We need a lifting point for a 2,000 kg floor machine. Two of them sit at its rear, one on the outside of each side wall, while two more slings go round its front legs. Measure from the wall's top rear corner. The wall is steel plate, 20 mm thick and flat for well over 100 mm downward. Covers lie on its top and rear edges, so nothing may rise above the top or stand out behind. Outward there are 60 mm before people catch on it. The sling is a 14 mm wire rope loop, put on by hand from below and pulling upward; it must not slide off outward. Uneven slings can leave two points carrying everything, so count on 10 kN for each. Indoor use, 120 a year.

The rope has to enter from below and stay put, so the hook is an arm with a lip that hangs down at its end. Laser-cut S355 plate, 20 mm thick, gives that shape in one cut and welds to the wall.

The throat is 16 mm wide for the 14 mm rope. The lip reaches 18 mm below the throat's top and keeps the loop from sliding outward. The whole hook stands out 50 mm.

With 10 kN in the middle of the throat, 8 mm from the stem, the arm bends by 80 N m. It is 17 mm deep there: with square edges, 80 N m over 20 × 17²/6 mm³ would be 83 MPa. Radii of 6 mm ease the throat's corners.

Square edges would damage the sling: the loop goes up on both faces of the plate and bends over both edges of the throat's top, which could cut its wires under load. So both are rounded to 9.9 mm, all but half the plate's thickness, and the 14 mm rope lies on a half round of 20 mm. The rounding runs on down the stem and the lip; a corner-rounding cutter mills it from each face before the hook is welded on. So tight a bend costs a wire rope about half its strength, but a 14 mm loop breaks at some 200 kN, and the 100 kN left are ten times the load. The rounding lowers the arm's section modulus to 650 mm³ and raises its stress to 123 MPa, still far below the 345 MPa at which this plate yields.

The back edge is 82 mm long, all of it for weld. The pull acts 30 mm out, and 300 N m on a section of 20 by 82 mm is only 13 MPa. The top edge falls outward by 10 mm.

The part in FreeCAD (millimetres):

```python
"""Lifting hook, drawn lying flat: X points out from the wall, Y up, and y = 0 is the wall's top."""

import FreeCAD as App
import Part
from FreeCAD import Vector

HOOK_T, HOOK_H, HOOK_STEM, HOOK_THROAT, HOOK_OUT, HOOK_ARM, HOOK_LIP, HOOK_FALL = 20, 82, 22, 16, 50, 22, 40, 10      # slung from these and round the legs
HOOK_ROUND = 9.9                                # under the rope: half the thickness, less 0.1 so that a narrow flat is left

throat = HOOK_STEM + HOOK_THROAT
points = [(0, 0), (0, -HOOK_H), (HOOK_STEM / 2, -HOOK_H), (HOOK_STEM, HOOK_STEM / 2 - HOOK_H), (HOOK_STEM, -HOOK_ARM),
          (throat, -HOOK_ARM), (throat, -HOOK_LIP), (HOOK_OUT, -HOOK_LIP), (HOOK_OUT - 4, -HOOK_FALL)]
outline = Part.makePolygon([Vector(x, y, 0) for x, y in points + points[:1]])
hook = Part.Face(outline).extrude(Vector(0, 0, HOOK_T))

corners = [e for e in hook.Edges
           if abs(e.CenterOfMass.y + HOOK_ARM) < 0.01 and abs(e.CenterOfMass.z - HOOK_T / 2) < 0.01]
hook = hook.makeFillet(6, corners)

throat_top = [e for e in hook.Edges
              if abs(e.CenterOfMass.y + HOOK_ARM) < 0.01 and abs(e.CenterOfMass.z - HOOK_T / 2) > 0.01]
hook = hook.makeFillet(HOOK_ROUND, throat_top)     # from the throat's top it runs on down stem and lip

result = hook
Part.show(result)
```
